In the pan and tilt joints of a drone camera, a hub joins a motor's stator and two bearings to the fixed side. Measured from the rotor's mounting face, the stator (bore 21 mm, windings from 23 mm outward) occupies 2.9 to 10.9 mm, with its end turns 1 mm beyond. The bearings, 10 x 19 x 5 mm, stand at 3.6 to 8.6 and 12 to 17; a wave washer 0.9 mm high behind the first one's outer ring preloads them. The rotor's magnet ring, 29 mm inside, ends at 11.6. The carrier's seat is at 15.2, in a 33 mm bore, and its 2 mm web has a 21.2 mm hole, four M2 screws on 26.4 mm at 60, 120, 240 and 300° and two on 25 mm at 2 and 178°. A slot of 5.6 x 3 mm at 149° on 27 mm lets the motor's lead plug through. The first bearing may see 660 N. Yearly need: 8,000.

Bearings, stator and carrier must share one axis, so I turn the hub from 6061-T6, with seats for all of them.

The nose has to fit between a 19 mm bearing and a 21 mm stator, which leaves a wall of 0.97 mm. With 660 N at the bearing's middle, 3.4 mm from where the wall thickens, it sees 660 x 3.4/291 = 8 MPa in bending and, as the nose is so short, more in shear: 2 x 660/61 = 22 MPa. 6061-T6 yields in shear at about 160 MPa, so thin is enough.

The front seat is 19.02 mm, so that the outer ring can slide under the washer; the rear one is 19.03 mm, for a bonded ring. A 17 mm lip between them backs both. A 22.6 mm shoulder stops the stator and stays inside its windings. The flange starts at 12.2, 0.6 mm clear of the magnet ring, and is 3 mm thick for six M2 threads. At 32.96 mm it centres in the carrier. A slot lets the lead plug through.

CAD program (FreeCAD, mm):

```python
"""Stator hub."""

import math
import FreeCAD as App
import Part
from FreeCAD import Vector

M2 = 2
LEAD_IN = 0.3
FIT = 0.04  # off the shaft of turned pilots, and of the seat on which the stator is bonded
SLIDE_FIT, BOND_FIT = 0.02, 0.03  # play of a bearing ring that slides, and of one that is bonded
BEARING = (10, 19, 5)
FRONT_SEAT_D, REAR_SEAT_D = BEARING[1] + SLIDE_FIT, BEARING[1] + BOND_FIT
WAVE_HIGH = 0.9
STATOR_BORE = 21
STATOR_START = 2.9
STATOR_STACK = 8
HUB_START, HUB_SHOULDER_D, HUB_LIP_D = 3.6, 22.6, 17
FLANGE_START, FLANGE_END, WEB_END = 12.2, 15.2, 17.2
MOTOR_BORE = 33  # the narrow gap round the rotor is the seal against splashes: nothing rubs
STATOR_PCD, DRIVER_PCD, DRIVER_SKEW = 26.4, 25, 2  # with the skew, what the two screws on 25 hold fits one way round only
LEAD_PCD, LEAD_ANGLE, LEAD_SLOT = 27, 149, (5.6, 3)  # the motor's plug passes through the slot


def ring_of(d, angles):
    return [(d / 2 * math.cos(math.radians(a)), d / 2 * math.sin(math.radians(a))) for a in angles]


STATOR_SCREWS = ring_of(STATOR_PCD, (60, 120, 240, 300))
DRIVER_SCREWS = ring_of(DRIVER_PCD, (DRIVER_SKEW, 180 - DRIVER_SKEW))


def half_section(points):
    """A face through (diameter, position) points."""
    corners = [Vector(d / 2, 0, at) for d, at in points]
    return Part.Face(Part.makePolygon(corners + corners[:1]))


def lead_slot(at):
    length, width = LEAD_SLOT
    x, r = LEAD_PCD / 2, width / 2
    h = length / 2 - r
    a, b = Vector(x + r, -h, at), Vector(x + r, h, at)
    c, d = Vector(x - r, h, at), Vector(x - r, -h, at)
    outline = [
        Part.LineSegment(a, b),
        Part.Arc(b, Vector(x, h + r, at), c),
        Part.LineSegment(c, d),
        Part.Arc(d, Vector(x, -h - r, at), a),
    ]
    slot = Part.Face(Part.Wire([edge.toShape() for edge in outline]))
    return slot.rotated(Vector(0, 0, 0), Vector(0, 0, 1), LEAD_ANGLE)


FRONT_SEAT_END = HUB_START + BEARING[2] + WAVE_HIGH
NUT_SEAT = WEB_END - 0.2
REAR_SEAT = NUT_SEAT - BEARING[2]


def hub_outside(longer):
    seat, nose, shoulder, flange = STATOR_BORE - FIT, HUB_START - longer, STATOR_START + STATOR_STACK - longer, MOTOR_BORE - FIT
    return [(seat - 0.6, nose), (seat, nose + LEAD_IN), (seat, shoulder), (HUB_SHOULDER_D, shoulder), (HUB_SHOULDER_D, FLANGE_START),
            (flange, FLANGE_START), (flange, FLANGE_END - LEAD_IN), (flange - 0.6, FLANGE_END), (STATOR_BORE, FLANGE_END), (STATOR_BORE, WEB_END)]


def hub_front_seat(longer):
    return [(d, z - longer) for d, z in ((FRONT_SEAT_D + 2 * LEAD_IN, HUB_START), (FRONT_SEAT_D, HUB_START + LEAD_IN), (FRONT_SEAT_D, FRONT_SEAT_END), (HUB_LIP_D, FRONT_SEAT_END))]


longer = 0

rear_seat = [(REAR_SEAT_D + 2 * LEAD_IN, WEB_END), (REAR_SEAT_D, WEB_END - LEAD_IN), (REAR_SEAT_D, REAR_SEAT), (HUB_LIP_D, REAR_SEAT)]
section = half_section(hub_outside(longer) + rear_seat + hub_front_seat(longer)[::-1])
hub = section.revolve(Vector(0, 0, 0), Vector(0, 0, 1), 360)

flange_thick = FLANGE_END - FLANGE_START
cuts = [Part.makeCylinder(M2 / 2, flange_thick, Vector(x, y, FLANGE_START)) for x, y in STATOR_SCREWS + DRIVER_SCREWS]
cuts.append(lead_slot(FLANGE_START).extrude(Vector(0, 0, flange_thick)))
hub = hub.cut(cuts)

result = hub
Part.show(result)
```
